- Job: closes the rear of a planet carrier in a robot joint motor, holds the rear ends of the planet pins and preloads the output bearings.
- Datum: the end face of the carrier's three posts, z = 0; all else lies behind it.
- Posts: M2.5 threads on an 18.5 mm circle, 6.5 mm deep.
- Pins: three, 3 mm, on a 16.8 mm circle midway between the posts, 3 mm long behind the datum. They alone locate the part.
- Rear bearing: 25 mm bore, from 0 to 4.0 mm; inner ring 27.2 mm outside. A 25 x 27 shim, nominally 0.2 mm, sits behind it and must be pushed forward.
- Rotor: its hub, 10 mm, passes through the middle; its web starts at 5.5 mm.
- Housing lip round the rear: 30 mm bore.
- Load: 218 N from each pin at peak.
- 3,000 a year.

Without this plate the pins would be cantilevers; with it each end takes half of the load. 218 N on 3 x 3 mm of hole is 24 MPa, easy for 7075-T6. The part is round, so it is turned, and its holes are made on the mill.

The 24.99 mm journal lets the rear bearing slide as the preload is set. A 27 mm collar starts 4.2 mm behind the posts and pushes the inner ring through the shim. It clears the housing lip by 1.5 mm.

The whole plate is 5.0 mm thick, which leaves 0.5 mm to the rotor. The screw heads must therefore vanish: counterbores 2.7 mm deep take them and leave 2.3 mm beneath. The 10.8 mm bore clears the hub by 0.4 mm.

Pin holes are reamed to 3.025 mm and the screw holes are 2.7 mm, so the pins locate the plate and the screws only clamp. Each screw must hold 218 × 8.4 / 9.25 = 198 N by friction; at 0.15 that takes a clamping force of 1.3 kN.

The part in CadQuery (millimetres):

```python
"""Carrier plate. The planet pins alone locate it; its screws have play.

The end face of the posts is at z = -12.5 here, and the rear is toward -z.
"""

from math import radians, tan
import cadquery as cq

LEAD_IN, EDGE = 0.3, 0.2
DRILL_POINT, END_ROOM = 140, 0.5  # a pin's hole is so much deeper than the pin reaches
CLEAR = {2: 2.2, 2.5: 2.7}
OUTPUT_BEARING = (25, 32, 4, 27.2, 29.8)  # 6705ZZ
JOURNAL_D, SEAT_D, BEARING_W = OUTPUT_BEARING[:3]
SLIDING = 0.01
PRELOAD_SHIM = 0.2  # behind the inner rings: it preloads the pair by 0.005 to 0.015
MODULE, SUN_TEETH = 0.4, 14
PLANET_TEETH = 28
PLANETS = 3
PIN_CIRCLE = MODULE * (SUN_TEETH + PLANET_TEETH)
GEAR_REAR = -12.5
PIN_D = 3
PIN_IN_PLATE = 3
PIN_PLAY = 0.025
BEARING_REAR = GEAR_REAR - BEARING_W
DOWEL_ANGLE = 210
POST_CIRCLE = 18.5
POST_ANGLE = DOWEL_ANGLE % 120
PIN_ANGLE = POST_ANGLE - 60
PLATE_REAR, PLATE_COLLAR_D, PLATE_BORE, PLATE_COUNTERBORE = -17.5, 27, 10.8, (4.8, 2.7)


def point_of(d):
    return d / 2 / tan(radians(DRILL_POINT / 2))


def pilot_drill(d, depth):
    """Diameter and full depth of the drilled hole under a reamed one."""
    return d - 0.2, depth + 0.55


def blind_hole(d, depth, drill, drilled, mouth=0.15):
    """A tapped or reamed hole, from z = 0 downward."""
    return (
        cq.Workplane("XZ")
        .polyline([
            (0, 0),
            (d / 2 + mouth, 0),
            (d / 2, -mouth),
            (d / 2, -depth),
            (drill / 2, -depth),
            (drill / 2, -drilled),
            (0, -drilled - point_of(drill)),
        ])
        .close()
        .revolve(360, (0, 0, 0), (0, 1, 0))
    )


def reamed(d, depth):
    return blind_hole(d, depth, *pilot_drill(d, depth), EDGE)


JOURNAL_G5, COLLAR_FRONT = JOURNAL_D - SLIDING, BEARING_REAR - PRELOAD_SHIM

plate = (
    cq.Workplane("XY", origin=(0, 0, PLATE_REAR))
    .circle(PLATE_COLLAR_D / 2)
    .circle(PLATE_BORE / 2)
    .extrude(COLLAR_FRONT - PLATE_REAR)
    .union(
        cq.Workplane("XY", origin=(0, 0, COLLAR_FRONT))
        .circle(JOURNAL_G5 / 2)
        .circle(PLATE_BORE / 2)
        .extrude(GEAR_REAR - COLLAR_FRONT)
    )
    .faces(">Z").edges(cq.selectors.RadiusNthSelector(-1)).chamfer(LEAD_IN)
    .faces("<Z").edges(cq.selectors.RadiusNthSelector(-1)).chamfer(EDGE)
    .faces("<Z").edges(cq.selectors.RadiusNthSelector(0)).chamfer(LEAD_IN)
)

pin_hole = reamed(PIN_D + PIN_PLAY, PIN_IN_PLATE + END_ROOM).val()
plate = plate.cut(
    cq.Workplane("XY", origin=(0, 0, GEAR_REAR))
    .polarArray(PIN_CIRCLE / 2, PIN_ANGLE, 360, PLANETS)
    .eachpoint(lambda loc: pin_hole.moved(loc))
)

# seen from the rear, angles run the other way
rear = cq.Plane(origin=(0, 0, PLATE_REAR), xDir=(1, 0, 0), normal=(0, 0, -1))
plate = (
    plate.copyWorkplane(cq.Workplane(rear))
    .polarArray(POST_CIRCLE / 2, -POST_ANGLE, 360, PLANETS)
    .cboreHole(CLEAR[2.5], *PLATE_COUNTERBORE)
)

result = plate
```
